Two of these links, side by side, form the upper half of the toggle that closes a main breaker. They must also force it to fold on a fault, even if the handle is held. 4,000 a year.

Both pins are 3 mm, 14.5 apart. They turn in the parts between the links, so they must be fast in the links themselves. Those parts fill 1 mm on each side of the middle plane. Outside the links, spring coils come to within 3.3 of that plane.

Measure from the upper pin, along the link and square to it. With the breaker ON, a fixed 3 mm stop pin is centred 8.2 along and 12.9 to one side. When the breaker is released, the upper pin is carried away. After 4° of that swing the stop pin is 8.0 along and 12.1 to the side, and the link must strike it there.

The springs load the pair with an estimated 170 N. Greased, indoors.

The link joins two pins and carries a striker. Both fit in one flat piece, cut by laser from 2 mm C45, with the holes drilled and reamed. The thickness is set by the room: between the middle parts and the springs there are 2.3 mm.

The holes are reamed to 2.98 mm, so the 3 mm pins press in and turn with the links. A drill alone can cut 0.02 mm or more over size, and the grip would be lost.

On one side a lobe rises 10.6 mm from the line between the pins. When the stop pin's centre comes to 12.1, its surface is at 10.6, so the lobe strikes it after 4° of swing. With the breaker ON it clears the pin by 0.8. The lobe's edge runs from 1.5 to 9.4 along the link, with rounded corners, and so has metal under the pin at 8.0. I chose C45 over mild steel because this edge takes the blow and the holes must keep their grip.

The load itself is small. Beside a hole, (7.5 - 2.98) x 2 = 9 mm² carry 85 N, or 9 MPa.

CAD program (build123d, mm):

```python
"""Upper link. When the released upper pin has been carried through 4 degrees, the link's kicker strikes the stop pin, and the toggle is forced to fold."""

from math import cos, radians, sin
from build123d import *

def turned(point, angle, about=(0, 0)):
    x, y, a = point[0] - about[0], point[1] - about[1], radians(angle)
    return about[0] + x * cos(a) - y * sin(a), about[1] + x * sin(a) + y * cos(a)


def polar(start, length, angle):
    return turned((start[0] + length, start[1]), angle, start)


PIN_SEAT = 2.98
PLATE_T = 2
EYE_D = 7.5
UPPER_LINK = 14.5
KICKER_H, KICKER_ENDS = 10.6, (1.5, 9.4)  # the edge of the upper links that strikes the stop pin


def outline(*corners):
    """A polygon; a corner (x, y, r) is rounded."""
    with BuildSketch() as sketch:
        Polygon(*[c[:2] for c in corners], align=None)
        for x, y, r in (c for c in corners if len(c) == 3):
            fillet(sketch.vertices().sort_by_distance((x, y, 0))[0], r)
    return sketch.sketch


def discs(d, *places):
    with BuildSketch() as sketch:
        with Locations(*places):
            Circle(d / 2)
    return sketch.sketch


def toggle_link(long, hole, *lobes):
    """From its upper pin along +y."""
    with BuildPart() as link:
        with BuildSketch(Plane.YZ):
            with Locations((long / 2, 0)):
                SlotCenterToCenter(long, EYE_D)
            for lobe in lobes:
                add(lobe)
            add(discs(hole, (0, 0), (long, 0)), mode=Mode.SUBTRACT)
        extrude(amount=PLATE_T / 2, both=True)
    return link.part


(start, end), eye = KICKER_ENDS, EYE_D / 2
kicker = outline((UPPER_LINK, 0), (UPPER_LINK, eye), (end + 0.6, eye, 1.5), (end, KICKER_H, 1), (start, KICKER_H, 1), polar((0, 0), eye - 0.1, 150))

result = toggle_link(UPPER_LINK, PIN_SEAT, kicker)
```
